The top of a walk-along tiller carries two drive buttons, pressed all day by gloved thumbs. This part closes the tiller's tube and holds the buttons.

- The tube is 40 x 70 mm outside with a 3 mm wall, cut square at the top.
- In the middle of each 70 mm wide face is an M3 thread, 16 mm below the tube's end.
- Handle tubes of 20 mm join both 40 mm wide faces, centred 14 mm below the end. Those faces are not free.
- The buttons need 19 mm holes. Their bezels are 24 mm across, their nuts 22 mm across flats, and they reach 30 mm down from the underside of the bezel.
- It must lift off with the buttons in it, to reach the wiring.
- Indoor use, with sweat and cleaning agents.

One per machine, 200 machines a year.

Handles block two sides of the tube, so the cap can only grip the other two. That makes it a U: a 70 mm long top with a leg down each wide face, folded from 1.5 mm sheet.

The legs are 41 mm apart inside and go over the tube. A welded tube may be 0.5 mm oversize and its paint adds about 0.2 mm, so legs 40 mm apart could be 0.7 mm too tight to go on. At 41 mm at least 0.3 mm of play is left, and the screws draw the legs in. They reach 26 mm below its end, 10 mm past the screws. The top stands 1.5 mm above the tube, because the inside of the bend has that radius and would otherwise ride on the tube's edge. This alone would leave a slot 1.5 mm high open over each 40 mm wide face, where cleaning agents can run in to the buttons' contacts. A strip of closed-cell foam, 6 mm wide and 3 mm thick, is glued under each end of the top, from leg to leg, and closes it: the tube's end squeezes the foam to half its thickness. The strips go on once the buttons' nuts are tight, and clear the nuts' corners by 0.3 mm.

The two 19.2 mm holes are 32 mm apart. This leaves 8 mm between the bezels for a gloved thumb, and the nuts still fit inside the tube's walls. With two M3 screws out, cap and buttons come away together.

Thumbs would soon wear through paint here, so I use stainless 304, tumbled and passivated.

The model, in FreeCAD:

```python
"""Button cap."""

import FreeCAD as App
import Part
from FreeCAD import Vector

X, Z = Vector(1, 0, 0), Vector(0, 0, 1)


def pair(size):
    return -size, size


CLEAR = {3: 3.4, 4: 4.5, 5: 5.5, 6: 6.6, 8: 9, 10: 11, 12: 13.5}  # ISO 273
STEM_W = 70
STEM_D = 40
CAP_T = 1.5
LEG_PLAY = 0.5  # on each side, for the tube's tolerance and paint; the screws draw the legs in
CAP_SCREW_DROP = 16
TILLER_BUTTON_Y = 16


def block(out, bottom, top, radius):
    """A block as long as the stem is wide, with its two long top edges rounded."""
    box = Part.makeBox(2 * out, STEM_W, top - bottom, Vector(-out, -STEM_W / 2, bottom))
    edges = [e for e in box.Edges
             if abs(e.CenterOfMass.z - top) < 1e-6 and abs(e.CenterOfMass.y) < 1e-6]
    return box.makeFillet(radius, edges)


def make_button_cap():  # a foam strip 6 x 3 is glued under each end of its top
    out, top = STEM_D / 2 + LEG_PLAY + CAP_T, 2 * CAP_T
    part = block(out, -26, top, 2 * CAP_T).cut(block(out - CAP_T, -26, top - CAP_T, CAP_T))
    holes = [Part.makeCylinder(19.2 / 2, CAP_T, Vector(0, y, top), -Z) for y in pair(TILLER_BUTTON_Y)]
    holes.append(Part.makeCylinder(CLEAR[3] / 2, 2 * out, Vector(-out, 0, -CAP_SCREW_DROP), X))
    return part.cut(holes).removeSplitter()


result = make_button_cap()
Part.show(result)
```
